Two side-by-side roller chains in a crawler's drive are kept tight by a sliding shoe on each. This part carries both shoes from the body's floor.

Datum: centre of the floor pad, on its face; y along the chains.
- Pad: 28 × 14 mm, with M5 threads at x = ±7.5.
- Chains: centred at x = ±7.7, 8.6 mm wide; lower runs start at z = 14.1.
- Each shoe slides vertically on two 5 mm pins at x = ±19, y = ±8, and is pulled down by an M5 screw at x = ±19, y = 0. A locking screw bears down at x = ±28.
- The shoes' undersides start at z = 59 and come down 13 mm with wear.
- Another part stands at y = 14.
- Each chain pushes its shoe up with 0.4 kN when new and 0.9 kN when fully worn.
- Dry, oily air. 40 a year.

Both chains have to pass through the part, so it is a U: a 9 mm floor and two posts with a 28 mm gap, which leaves 2 mm beside each chain. It is milled from 6061-T6, since the threads and press-fitted pins need metal and the number is small.

The posts end at 44 mm, 2 mm below the shoes' lowest position. Each is 18 × 26 mm, wide enough for the pins, the setting thread and a flat for the locking screw. At 0.9 kN, acting 15 mm from the post's middle, the drilled top sees under 30 MPa.

The setting thread is 16 mm deep, with a 5.5 mm clearance hole below it. In a blind thread of that depth, the screw would bottom as the shoe follows the wear. Two countersunk M5 screws hold the base. They lie almost under the chains, so the upward pull goes nearly straight into them.

CAD program (CadQuery, mm):

```python
"""Tensioner base."""

import cadquery as cq

CLEAR = {1.6: 1.8, 2.5: 2.9, 3: 3.4, 4: 4.5, 5: 5.5, 6: 6.6, 8: 9}
SINK = {4: 9.2, 5: 11.4, 6: 13.6}  # countersinks for ISO 10642
SHOE_L = 26
POST_IN = 14
POST_OUT = 32
POST_TOP = 2
POST_TAP = 16
PULL_X = 19
SHOE_PIN, SHOE_PIN_Y, SHOE_PIN_DEEP, BASE_T, BASE_SCREW = (5, 45), 8, 13, 9, 7.5
PAD_TOP = -42
BASE = (True, True, False)


def corners(width, height):
    return [(a * width / 2, b * height / 2) for a, b in ((1, 1), (-1, 1), (-1, -1), (1, -1))]


def dowel_hole(d, depth):
    """A blind hole down -z, with the drill's point."""
    return (
        cq.Workplane("XZ")
        .polyline([(0, 0), (d / 2, 0), (d / 2, -depth), (0, -depth - 0.3 * d)])
        .close()
        .revolve(360, (0, 0, 0), (0, 1, 0))
    )


BASE_HOLES = [(s * BASE_SCREW, 0) for s in (1, -1)]
POST_H = POST_TOP - PAD_TOP
PULL_HOLES = [(s * PULL_X, 0) for s in (1, -1)]
SHOE_PIN_HOLES = corners(2 * PULL_X, 2 * SHOE_PIN_Y)

floor = cq.Workplane("XY", origin=(0, 0, BASE_T))

base = (
    cq.Workplane("XY")
    .box(2 * POST_OUT, SHOE_L, POST_H, centered=BASE)
    .edges("|Z")
    .fillet(1)
    .cut(floor.box(2 * POST_IN, 2 * SHOE_L, POST_H, centered=BASE))  # the chains run between the posts
    .copyWorkplane(floor)
    .pushPoints(BASE_HOLES)
    .cskHole(CLEAR[5], SINK[5], 90)
    .copyWorkplane(cq.Workplane("XY", origin=(0, 0, POST_H)))
    .pushPoints(PULL_HOLES)
    .hole(5)
    .faces("<Z")
    .workplane(centerOption="ProjectedOrigin", origin=(0, 0, 0))
    .pushPoints(PULL_HOLES)
    .hole(CLEAR[5], POST_H - POST_TAP)
)

for x, y in SHOE_PIN_HOLES:
    base = base.cut(dowel_hole(SHOE_PIN[0], SHOE_PIN_DEEP + 1).translate((x, y, POST_H)))

result = base
```
